Datum: centre of the rear face, z forward, angles from jaw 1.

- Houses the air cylinder and sliding jaws of a three-jaw gripper; 600 a year.
- Piston: 54.9 mm diameter, 8 thick, rear face moving from z 4 to 12. Its 9.94 mm rod passes forward, sealed, to a wedge at z 26.5 to 42.5.
- Jaws at 0, 120 and 240°: slides 21.94 wide, 10.94 high, underside z 26.03; necks 11 wide. Noses move from radius 4 to 12. Fingers 11 wide seat on the jaws at z 40.03.
- Rear cover: 56.12 mm spigot, 4 deep, with a 57 x 1.5 O-ring; six M4 screws at radius 34, 25° either side of each jaw; 3 mm dowel at radius 35, 76°. Two M3 air holes, normally plugged, lie 33.5 out along the 300° line and 9 either side of it, each with a 4 x 1.5 O-ring.
- M6 mounting bolts: radius 35, at 60, 180 and 300°.
- 8 mm switches: radius 35, behind the jaws; clamps with M4 screws 18 apart, z 15. Targets on jaws 1 and 3 have vanes 7.4 wide that reach back to z 24.03 and in to radius 21.
- M5 ports: 18 apart, z 11, at 300°.
- Front cover: M3 screws, radius 11, between jaws; 6.5 mm holes at radius 19.5, also between jaws, over spring pockets.
- 7 bar; 1,400 N axially on the jaws together; gripping pushes each finger outward with up to 440 N at z 80.

Cylinder and guides share one piece, so their alignment comes from machining. I use 7075-T6, turned and milled, then hard anodised because piston ring, rod and jaws all run on it.

The bore is 55 mm and 20 deep: spigot, piston and 8 mm of stroke. Its mouth widens to 56.2 mm for 5.5 mm. Opening air enters there, and the piston ring passes the hole without touching it. A 6 mm wall in front holds the 10 mm rod hole and its seal groove.

The T-slots are 22 x 11 mm with a 12 mm neck. Their lips are 6 mm thick; 1,400 N gives each of six lips 233 N, a few MPa in bending. Gripping loads them harder: 440 N, 54 mm in front of the guide's floor, tips each jaw with 23.8 N m. With the jaws open the guide holds only 26 mm of slide, so the inner halves of its two lips resist at an arm of about 17.3 mm: 1,370 N, or 685 N a lip. Add the axial 233 N, put it all at the lip's full 5 mm reach on 13 mm of length, and bending is 918 × 5 / 78 = 59 MPa, perhaps double at the jaw's nose. 7075-T6 yields near 500 MPa, so the lips hold. All slots run out through the rim, so a cutter can enter from outside.

The switch grooves leave only 1 mm outside the cover seal's seat. Even as a full hoop that wall sees 0.7 × 30 / 1 = 21 MPa.

The part in CadQuery (millimetres):

```python
"""Body."""

from math import cos, radians, sin, sqrt, tan
import cadquery as cq

JAW_ANGLES = (0, 120, 240)
SECTOR_ANGLES = (60, 180, 300)
PORT_ANGLE = SECTOR_ANGLES[2]
EDGE = 0.4
CHAMFER = 0.5
LEAD_IN = 0.3
PITCH = {2.5: 0.45, 3: 0.5, 4: 0.7, 5: 0.8}
CLEARANCE = {2.5: 2.9, 3: 3.4, 4: 4.5, 5: 5.5, 6: 6.6}
THREAD_LEAD, REAM_STOCK = 0.2, 0.2
CARBIDE_POINT, HSS_POINT = 140, 118
BODY_D, BODY_H = 80, 43
BODY_R = BODY_D / 2
FACET = 11
GUIDE_Z, GUIDE_W, GUIDE_H = 26, 22, 11
GUIDE_NECK_W = 12  # clears a finger wherever its screw holes let it sit
WEDGE_WAY_D = 15
BOLT, BOLT_R = 6, 35  # the robot's adapter plate takes three ISO 4762 M6 on a 70 circle
RECESS_W, RECESS_Z = 11, 25
SENSOR_D, SENSOR_R, GROOVE_W = 8, 35, 8.1  # grooves for smooth 8 mm or M8 x 1 sensor barrels
GROOVE_R = SENSOR_R + (GROOVE_W - SENSOR_D) / 2
VANE_WAY_R, VANE_WAY_DEPTH = 22, 2.4  # each groove runs on in its guide's floor, for a target's vane
SEAT_Z, SEAT_H = 15, 10
CLAMP_SCREW = 4
CLAMP_SCREW_PITCH = 18
CLAMP_THREAD, CLAMP_DRILLED = 5.9, 7
SPRING_POCKET_D, SPRING_POCKET_R, SPRING_POCKET_DEPTH = 6.5, 19.5, 13
BORE_D, BORE_DEPTH = 55, 20
BORE_LEAD = 0.6
SEAL_LEAD_L = 1.2
MOUTH_D, MOUTH_DEPTH = BORE_D + 2 * BORE_LEAD, 5.5  # the opening air enters in this wider mouth, so the piston's ring passes the hole without touching
ROD_HOLE_D = 10
ROD_GROOVE_D = 13
ROD_GROOVE_W = 2.65
ROD_GROOVE_Z = (BORE_DEPTH + GUIDE_Z) / 2
COVER_RING, GALLERY_RING, RING_SEAT_DEPTH = (57, 1.5), (4, 1.5), 1.15  # squeezed 23%
COVER_RING_SEAT_D = COVER_RING[0] + 2 * COVER_RING[1]
GALLERY_RING_SEAT_D = GALLERY_RING[0] + 2 * GALLERY_RING[1]
PAD_W, PAD_BLEND, PAD_FLAT_X = 27, 8, 34
PORT, PORT_Y, PORT_Z, PORT_THREAD, PORT_DRILLED = 5, 9, 11, 5, 8  # M5 x 0.8 ports; +y opens, -y closes
GALLERY_D, GALLERY_X, GALLERY_OVERRUN = 3, 33.5, 1
OPEN_PASSAGE_Z, CLOSE_PASSAGE_Z = 4, 22
FEED_X = 23.5  # the closing air drops through the dividing wall here
PLUG = 3
PLUG_THREAD = 4.8
PASSAGE_DEPTH = BODY_R - FEED_X
GALLERIES = ((PORT_Y, PORT_Z + GALLERY_OVERRUN), (-PORT_Y, CLOSE_PASSAGE_Z + GALLERY_OVERRUN))
PASSAGES = ((PORT_Y, OPEN_PASSAGE_Z), (-PORT_Y, CLOSE_PASSAGE_Z))
COVER_SCREW = 4
COVER_SCREW_R = 34
COVER_SCREW_ANGLES = [jaw + side * 25 for jaw in JAW_ANGLES for side in (-1, 1)]
COVER_THREAD, COVER_DRILLED = 8.5, 10
DOWEL_D = 3
DOWEL_ANGLE = 76
DOWEL_DEPTH = 5
DOWEL_DRILLED = 6
DOWEL_PRESS_D = 2.98
PLATE_SCREW = 3
PLATE_SCREW_R = 11


def turned(angle, x, y=0):
    """The point x, y of a frame that is turned by angle about the centre line."""
    c, s = cos(radians(angle)), sin(radians(angle))
    return x * c - y * s, x * s + y * c


def facing(angle, x, y, z):
    """That point at height z, with its own z pointing outward and its own x across."""
    return cq.Plane(origin=(*turned(angle, x, y), z), xDir=(*turned(angle, 0, 1), 0), normal=(*turned(angle, 1), 0))


def rear(angle, x, y=0):
    """That point on the rear face, with its own z pointing out of the body."""
    return cq.Plane(origin=(*turned(angle, x, y), 0), xDir=(1, 0, 0), normal=(0, 0, -1))


def tap_drill(size):
    return round(size - PITCH[size], 2)


def point_length(d, point=CARBIDE_POINT):
    return d / 2 / tan(radians(point / 2))


def revolved(*corners):
    """A solid of revolution about z, from the corners (radius, z) of its half section."""
    return cq.Workplane("XZ").polyline(corners).close().revolve(360, (0, 0, 0), (0, 1, 0)).val()


def drilled_hole(d, depth):
    """A blind hole along -z that ends in the drill's point."""
    return revolved((0, 0), (d / 2, 0), (d / 2, -depth), (0, -depth - point_length(d)))


def tapped_hole(size, thread, drilled, point=CARBIDE_POINT):
    """A tapped hole along -z: lead-in, thread at its major diameter, and the tap drill's hole beyond."""
    r, core = size / 2, tap_drill(size)
    return revolved((0, 0), (r + THREAD_LEAD, 0), (r, -THREAD_LEAD), (r, -thread),
                    (core / 2, -thread), (core / 2, -drilled), (0, -drilled - point_length(core, point)))


def rim_slot(centre, width, z, height):
    """A round-ended slot along x that opens through the rim, with the rim's two edges broken."""
    half = width / 2
    mouth = sqrt(BODY_R**2 - half**2) - CHAMFER
    return (
        cq.Workplane("XY", origin=(0, 0, z))
        .polyline([(centre, -half), (mouth, -half), (mouth + 3, -half - 3), (mouth + 3, half + 3), (mouth, half), (centre, half)])
        .threePointArc((centre - half, 0), (centre, -half))
        .close()
        .extrude(height)
    )


def barrel():
    """The round body with its port pad."""
    flank = BODY_R - PAD_FLAT_X
    pad = [(PAD_FLAT_X, -PAD_W / 2 - flank), (BODY_R, -PAD_W / 2), (BODY_R, PAD_W / 2), (PAD_FLAT_X, PAD_W / 2 + flank)]
    outward = cq.Vector(*turned(PORT_ANGLE, 1), 0)
    return (
        cq.Workplane("XY")
        .circle(BODY_R)
        .extrude(BODY_H)
        .union(cq.Workplane("XY").polyline([turned(PORT_ANGLE, x, y) for x, y in pad]).close().extrude(BODY_H))
        .edges("|Z")
        .filter(lambda e: PAD_FLAT_X < e.Center().dot(outward) < BODY_R - 1)
        .fillet(PAD_BLEND)
    )


body = barrel().faces("|Z").edges().chamfer(EDGE)

# Cylinder with the cover ring's seat, wider mouth, rod hole and rod ring groove
bore, mouth, rod, seat = BORE_D / 2, MOUTH_D / 2, ROD_HOLE_D / 2, COVER_RING_SEAT_D / 2
body = body.cut(revolved(
    (0, 0), (seat, 0), (seat, RING_SEAT_DEPTH), (mouth + LEAD_IN, RING_SEAT_DEPTH), (mouth, RING_SEAT_DEPTH + LEAD_IN),
    (mouth, MOUTH_DEPTH), (bore, MOUTH_DEPTH + SEAL_LEAD_L),
    (bore, BORE_DEPTH), (rod, BORE_DEPTH), (rod, GUIDE_Z - LEAD_IN), (rod + LEAD_IN, GUIDE_Z),
    (WEDGE_WAY_D / 2, GUIDE_Z), (WEDGE_WAY_D / 2, BODY_H), (0, BODY_H)))
body = body.cut(cq.Workplane("XY", origin=(0, 0, ROD_GROOVE_Z)).cylinder(ROD_GROOVE_W, ROD_GROOVE_D / 2))

# T-slot guides with lead-ins at their mouths, and the vanes' ways in their floors
for centre, width, height in ((0, GUIDE_W, GUIDE_H), (0, GUIDE_NECK_W, BODY_H - GUIDE_Z), (VANE_WAY_R, GROOVE_W, -VANE_WAY_DEPTH)):
    slot = rim_slot(centre, width, GUIDE_Z, height)
    for angle in JAW_ANGLES:
        body = body.cut(slot.rotate((0, 0, 0), (0, 0, 1), angle))

# Facets, bolt recesses, and the flat in front of the port pad
facet = (
    cq.Workplane("XZ")
    .polyline([(BODY_R - FACET, BODY_H), (BODY_R + 1, BODY_H - FACET - 1), (BODY_R + 1, BODY_H)])
    .close()
    .extrude(BODY_R, both=True)
)
for angle in SECTOR_ANGLES:
    body = body.cut(facet.rotate((0, 0, 0), (0, 0, 1), angle))
body = body.cut(
    cq.Workplane(facing(PORT_ANGLE, PAD_FLAT_X, 0, RECESS_Z)).box(BODY_D, BODY_H, FACET, centered=(True, False, False))
)
recess = rim_slot(BOLT_R, RECESS_W, RECESS_Z, BODY_H)
for angle in SECTOR_ANGLES:
    body = body.cut(recess.rotate((0, 0, 0), (0, 0, 1), angle))
jaw_face = cq.Workplane("XY", origin=(0, 0, BODY_H))
body = body.copyWorkplane(jaw_face).polarArray(BOLT_R, SECTOR_ANGLES[0], 360, 3).hole(CLEARANCE[BOLT])

# Sensor grooves and clamp seats
groove = rim_slot(GROOVE_R, GROOVE_W, 0, GUIDE_Z)
clamp_hole = tapped_hole(CLAMP_SCREW, CLAMP_THREAD, CLAMP_DRILLED, HSS_POINT)
for angle in JAW_ANGLES:
    body = body.cut(groove.rotate((0, 0, 0), (0, 0, 1), angle))
for angle in JAW_ANGLES:
    body = body.cut(
        cq.Workplane(facing(angle, SENSOR_R, 0, SEAT_Z)).box(BODY_R, SEAT_H, BODY_R, centered=(True, True, False))
    )
    for y in (-CLAMP_SCREW_PITCH / 2, CLAMP_SCREW_PITCH / 2):
        body = body.cut(clamp_hole.moved(cq.Location(facing(angle, SENSOR_R, y, SEAT_Z))))

# Jaw face: the centre cover's screws and the spring pockets
body = (
    body.copyWorkplane(jaw_face)
    .polarArray(PLATE_SCREW_R, SECTOR_ANGLES[0], 360, 3)
    .cskHole(PLATE_SCREW, PLATE_SCREW + 2 * CHAMFER, 90, depth=BODY_H - GUIDE_Z - GUIDE_H)
)
spring_pocket = drilled_hole(SPRING_POCKET_D, SPRING_POCKET_DEPTH)
for angle in SECTOR_ANGLES:
    body = body.cut(spring_pocket.moved(cq.Location((*turned(angle, SPRING_POCKET_R), BODY_H))))

# Rear face: the cover's screws and dowel
cover_hole = tapped_hole(COVER_SCREW, COVER_THREAD, COVER_DRILLED)
for angle in COVER_SCREW_ANGLES:
    body = body.cut(cover_hole.moved(cq.Location(rear(angle, COVER_SCREW_R))))
dowel = rear(DOWEL_ANGLE, BOLT_R)
body = (
    body.cut(drilled_hole(DOWEL_D - REAM_STOCK, DOWEL_DRILLED).moved(cq.Location(dowel)))
    .copyWorkplane(cq.Workplane(dowel))
    .pushPoints([(0, 0)])
    .cskHole(DOWEL_PRESS_D, DOWEL_D + 2 * LEAD_IN, 90, depth=DOWEL_DEPTH)
)

# Air: each port meets a gallery, and a plugged passage leads from that to one end of the cylinder
for y, depth in GALLERIES:
    gallery = rear(PORT_ANGLE, GALLERY_X, y)
    body = (
        body.cut(drilled_hole(GALLERY_D, depth).moved(cq.Location(gallery)))
        .copyWorkplane(cq.Workplane(gallery))
        .pushPoints([(0, 0)])
        .hole(GALLERY_RING_SEAT_D, RING_SEAT_DEPTH)
    )
port_hole = tapped_hole(PORT, PORT_THREAD, PORT_DRILLED, HSS_POINT)
passage = tapped_hole(PLUG, PLUG_THREAD, PASSAGE_DEPTH, HSS_POINT)
for y, z in PASSAGES:
    body = body.cut(port_hole.moved(cq.Location(facing(PORT_ANGLE, BODY_R, y, PORT_Z))))
    body = body.cut(passage.moved(cq.Location(facing(PORT_ANGLE, BODY_R, y, z))))
feed = drilled_hole(GALLERY_D, CLOSE_PASSAGE_Z + GALLERY_OVERRUN)
body = body.cut(feed.moved(cq.Location(rear(PORT_ANGLE, FEED_X, -PORT_Y))))

result = body
```
